The upper end of a heavy meat spit needs a steady bearing that the cook can pull out by hand to change the spit. Design the pin for it, 150 a year.

Heights are from the top of a fixed sleeve straight above the spit. The sleeve has an 18 mm bore and is 63 mm long. An M6 wing screw presses on the pin from the side, 52 mm down. The spit's tip, stainless steel 304, ends 113 mm down; its straight part, 8 mm across, lies between 117 and 131 mm down, and below that it widens to 20 mm.

The spit turns at up to 6 rpm, for hours, in heat and fat, without lubrication. The side load at the tip is under 20 N in work and 600 N in a jam. The pin must not fall through when the screw is loose.

Steel turning in steel without oil tends to gall, above all stainless on stainless. The pin is therefore turned from stainless 420 and hardened, so that it is much harder than the tip.

It is 17.8 mm across, which slides easily in the 18 mm sleeve. From the sleeve's lower end to the contact at the tip the lever is about 58 mm, so a jam bends the pin to 600 × 58/554 = 63 MPa. The pin is solid there.

In its lower end is a bore of 8.3 mm, 20 mm deep, chamfered to 10 mm at the mouth to find the tip. The pin ends 126 mm below the sleeve's top. The tip enters by 13 mm, with 7 mm left above it, and the pin stays 5 mm clear of the widening part.

At the top a head grows from 22 to 32 mm across. It rests on the sleeve, so the pin cannot fall through, and gives the fingers a hold.

The part in FreeCAD (millimetres):

```python
"""Centring pin. Hardened, so that the spit's tip doesn't gall in it. z is the height above the floor; the sleeve's top lies at 1843."""

import FreeCAD as App
import Part
from FreeCAD import Vector

SLEEVE_Z = (1780, 1843)
PIN_Z = 1717
HEIGHT = 1860
PIN_R = 8.9


def turned(profile):
    """Revolves an outline (radius, height) about the z axis."""
    points = [Vector(r, 0, z) for r, z in profile]
    face = Part.Face(Part.makePolygon(points + points[:1]))
    return face.revolve(Vector(0, 0, 0), Vector(0, 0, 1), 360)


result = turned([(5, PIN_Z), (8, PIN_Z), (PIN_R, PIN_Z + 1), (PIN_R, SLEEVE_Z[1]), (11, SLEEVE_Z[1]), (16, HEIGHT - 2), (15, HEIGHT), (0, HEIGHT), (0, PIN_Z + 20), (4.15, PIN_Z + 20), (4.15, PIN_Z + 1)])
Part.show(result)
```
